- The screw that a handwheel turns to drive a valve's nut.
- Datum: inner thrust face of its bearing. Two 12 mm bushes have thrust faces at 0 and 13 mm outwards. A wave washer and shim, 1.3 mm together, lie on the outer face and must stay pressed.
- Handwheel: 8 mm square hub from 16.5 to 28 mm, held by a central M4 screw.
- Nut: Tr12 x 2 left hand, with thread between 32 and 42.5 mm inwards when shut. It must be stopped 3 mm inwards when open, and has a 17 mm recess there.
- The tip enters a 12.5 mm blind bore, whose end comes to 45.5 mm inwards.
- Loads: 5 N m, 2.7 kN of thrust, about 65 N of pull inwards from the valve's vacuum, and 200 N sideways at 71.5 mm outwards.
- Air, grease, 100 °C. 400 a year.

One collar can do two jobs here. At 16 mm across and 3 mm long, it bears the closing thrust on the inner bush, and its other face stops the nut when open. Outside the bushes a groove, 11.5 mm in diameter, takes a circlip that keeps the washers pressed and holds the spindle with the wheel off.

The thread ends in a relief 9.2 mm across, so the tool can run out. That is the smallest section under thrust: 2700/66 = 41 MPa. The tip stops 43.5 mm inwards, 2 mm short of the blind bore's end.

The wheel sits on a 7.9 mm square. Leaning on the handle bends it at 55 mm: 11 N m over 58 mm³, across its corners, is 189 MPa, which decides for a stronger stainless than 304. I use 420, which also runs well against softer bushes and nut. It is turned from bar, journal first, and the square is milled last.

The model, in CadQuery:

```python
"""Spindle. Its collar bears the closing thrust, and stops the nut when open; its circlip bears the pull of the vacuum.

z runs outwards, and the bearing's inner thrust face is at z = 76.5.
"""

from math import radians, tan
import cadquery as cq

PITCH = {3: 0.5, 4: 0.7, 5: 0.8, 6: 1, 8: 1.25}
TUBE_END = 88
STROKE = 28
LEAD_D, LEAD, ROOT_W, ROOT_PLAY, THREAD_EDGE = 12, 2, 0.7, 0.5, 1  # ISO 2904 Tr12 x 2, left hand
NUT_L = 10
SPIGOT_L = 5
JOURNAL_D = 12
THRUST_T = 1.5
BEARING_L = 11.5
WAVE_T, SHIM_T, CLIP_D, CLIP_T, CLIP_GROOVE = 0.8, 0.5, 11.5, 1, 1.1  # groove to DIN 471
COLLAR_D = 16
COLLAR_L = 3
COLLAR_ROOM = 2.5
SHAFT_SQUARE = 7.9
END_TAP = (4, 9, 10.5)
BEARING_X, THRUST_X = TUBE_END - BEARING_L, TUBE_END + THRUST_T
CLIP_X = THRUST_X + WAVE_T + SHIM_T
NUT_SHUT = BEARING_X - COLLAR_L + COLLAR_ROOM - STROKE - NUT_L
SPINDLE_X = NUT_SHUT - SPIGOT_L
HUB_L = 16.5
HUB_BACK = 5
SPINDLE = [SPINDLE_X, (LEAD_D, BEARING_X - COLLAR_L - 2 * LEAD), (LEAD_D - 2.8, BEARING_X - COLLAR_L),
           (COLLAR_D, BEARING_X), (JOURNAL_D - 0.1, TUBE_END + HUB_L - 0.2)]
SPINDLE_GROOVE = BEARING_X - COLLAR_L - LEAD  # where the thread's groove begins, in the relief


def outline(steps):
    """The corners of a stepped round."""
    heights = [steps[0]] + [z for _, z in steps[1:]]
    return [p for (d, z), below in zip(steps[1:], heights) for p in ((d, below), (d, z))]


def stepped(steps):
    points = [(0, steps[0]), *outline(steps), (0, steps[-1][1])]
    return (
        cq.Workplane("XZ")
        .polyline([(d / 2, z) for d, z in points])
        .close()
        .revolve(360, (0, 0, 0), (0, 1, 0))
    )


def thread_groove(root, crest, top, bottom):
    """The turns of a left-hand trapezoidal groove, from the height top down past bottom."""
    half = ROOT_W / 2 + abs(crest - root) / 2 * tan(radians(15))
    path = cq.Wire.makeHelix(LEAD, LEAD, root / 2, lefthand=True)
    turn = (
        cq.Workplane("XZ")
        .polyline([(root / 2, -ROOT_W / 2), (crest / 2, -half), (crest / 2, half), (root / 2, ROOT_W / 2)])
        .close()
        .sweep(cq.Workplane(obj=path), isFrenet=True)
        .val()
    )
    return cq.Workplane().newObject(
        [turn.moved(cq.Location((0, 0, top - n * LEAD))) for n in range(1, int((top - bottom) / LEAD) + 3)]
    )


groove = thread_groove(LEAD_D - LEAD - ROOT_PLAY, LEAD_D + 0.4, SPINDLE_GROOVE, SPINDLE_X)
clip_groove = (
    cq.Workplane(origin=(0, 0, CLIP_X + CLIP_T - CLIP_GROOVE))
    .circle(COLLAR_D / 2)
    .circle(CLIP_D / 2)
    .extrude(CLIP_GROOVE)
)
around_square = (
    cq.Workplane(origin=(0, 0, TUBE_END + HUB_BACK))
    .circle(JOURNAL_D)
    .rect(SHAFT_SQUARE, SHAFT_SQUARE)
    .extrude(HUB_L)
)
tap_d, tapped, drilled = END_TAP

result = (
    stepped(SPINDLE)
    .faces("<Z or >Z").edges().chamfer(THREAD_EDGE)
    .faces("%CYLINDER").faces("<Z").edges(">Z").chamfer(THREAD_EDGE)
    .cut(groove)
    .cut(clip_groove)
    .cut(around_square)
    .faces(">Z").workplane().hole(tap_d, tapped)
    .faces(">Z").workplane().hole(tap_d - PITCH[tap_d], drilled)
)
```
